- Middle stage between a tape drive's loading motor and its cam gear.
- Datum: the worm's axis, for heights.
- Worm: module 0.6, one start, pitch diameter 7.2 mm, 15.6 mm from this part's axis. Its grooves are 0.24 mm wider than half the pitch.
- Cam gear: 68 teeth, module 0.6, profile shift -0.3, 24.6 mm away on a parallel axis. Its teeth lie 4.5 to 7.7 mm below the datum.
- It turns on a fixed steel post of 4.2 mm. A plate 12.4 mm below the datum bears it, and a screw head 2.6 mm above the datum retains it.
- Worst load: 32 N at the cam gear's teeth, when a user pushes against the locked drive.
- About 3.3 turns for one loading; 5 to 45 °C, light grease.
- 50,000 a year.

The two centre distances fix the tooth counts. 15.6 mm leaves a 24 mm wheel, or 40 teeth, and 24.6 mm leaves 82 - 68 = 14 teeth for the pinion. Both are moulded as one piece in PBT-GF30, so no joint has to carry the torque.

The pinion's profile shift of +0.3 matches the cam gear's and thickens its roots. At 32 N a tooth sees about 32/(3.2 x 0.6 x 0.35) = 48 MPa, which glass-filled PBT carries.

The wheel's teeth are straight, so the mould opens along the axis. The worm's thread leans 4.8 degrees, which is 0.27 mm across the 3.2 mm face. The worm's wide grooves and the slightly thinned teeth leave 0.30 mm for it.

A long hub runs from the plate to 0.35 mm below the screw head and keeps the wheel upright. A 1.2 mm recess in the top thins the web.

CAD program (CadQuery, mm):

```python
"""Worm wheel. z = 0 is the worm's axis."""

from math import acos, atan2, cos, degrees, pi, radians, sin, tan
import cadquery as cq


def polar(r, angle, about=(0, 0)):
    return about[0] + r * cos(radians(angle)), about[1] + r * sin(radians(angle))


def heading(a, b):
    return degrees(atan2(b[1] - a[1], b[0] - a[0]))


def meshed(a, phase, teeth_a, b, teeth_b):
    """How the gear at b stands when it meshes with the one at a."""
    line = heading(a, b)
    return line + 180 + ((line - phase) * teeth_a - 180) / teeth_b


SHEET = 1
DRAFT = 1
BASE = 0.6
UNDER = BASE + 6
STANDOFF = 4.2
MODULE, BACKLASH = 0.6, 0.12
WHEEL_Z = 40
PINION_Z = 14
CAM_Z = 68
SHIFT = 0.3
CAM = (45.9, 126)
WHEEL = polar(MODULE * (PINION_Z + CAM_Z) / 2, 75, CAM)
MOTOR_Z = 27
PLATE_Z = UNDER + 7
CAM_FACE = (19.3, 22.5)
WHEEL_TOP = PLATE_Z + 16


def boss(d, z0, z1, draft=0):
    """A round boss or hole from z0 to z1, narrowing toward z1."""
    end = d / 2 - abs(z1 - z0) * tan(radians(draft))
    return (
        cq.Workplane("XZ")
        .polyline([(0, z0), (d / 2, z0), (end, z1), (0, z1)])
        .close()
        .revolve(360, (0, 0, 0), (0, 1, 0))
    )


def teeth(module, count, phase=0, shift=0, z=0):
    """An involute gear's outline at height z, 20 degrees, with a tooth at phase."""
    pitch = module * count / 2
    base, root, tip = pitch * cos(radians(20)), pitch - (1.25 - shift) * module, pitch + (1 + shift) * module
    involute = lambda r: tan(acos(base / r)) - acos(base / r)
    half = lambda r: degrees((module * (pi / 2 + 2 * shift * tan(radians(20))) - BACKLASH / 2) / (2 * pitch) + involute(pitch) - involute(max(r, base)))
    radii = (root, (root + tip) / 2, tip)
    outline = cq.Workplane("XY", origin=(0, 0, z))
    for k in range(count):
        up, down = ([polar(r, phase + 360 * k / count + way * half(r)) for r in radii[::-way]] for way in (-1, 1))
        outline = outline.lineTo(*up[0]) if k else outline.moveTo(*up[0])
        outline = outline.threePointArc(up[1], up[2]).lineTo(*down[0]).threePointArc(down[1], down[2])
    return outline.close()


wheel = teeth(MODULE, WHEEL_Z, 90).extrude(1.6, both=True)
pinion = teeth(
    MODULE, PINION_Z, meshed(CAM, 0, CAM_Z, WHEEL, PINION_Z), SHIFT, z=-1.6
).extrude(CAM_FACE[0] - 0.8 - MOTOR_Z + 1.6)

result = (
    wheel
    .cut(boss(18.5, 1.6, 0.4, 20))
    .union(boss(7.5, 0.4, WHEEL_TOP - MOTOR_Z - 0.35, DRAFT))
    .union(pinion)
    .union(boss(6.8, CAM_FACE[0] - 0.8 - MOTOR_Z, PLATE_Z + SHEET - MOTOR_Z, DRAFT))
    .cut(boss(STANDOFF + 0.15, -1.6, 5))
    .cut(boss(STANDOFF + 0.15, -1.6, -15, -0.6))
)
```
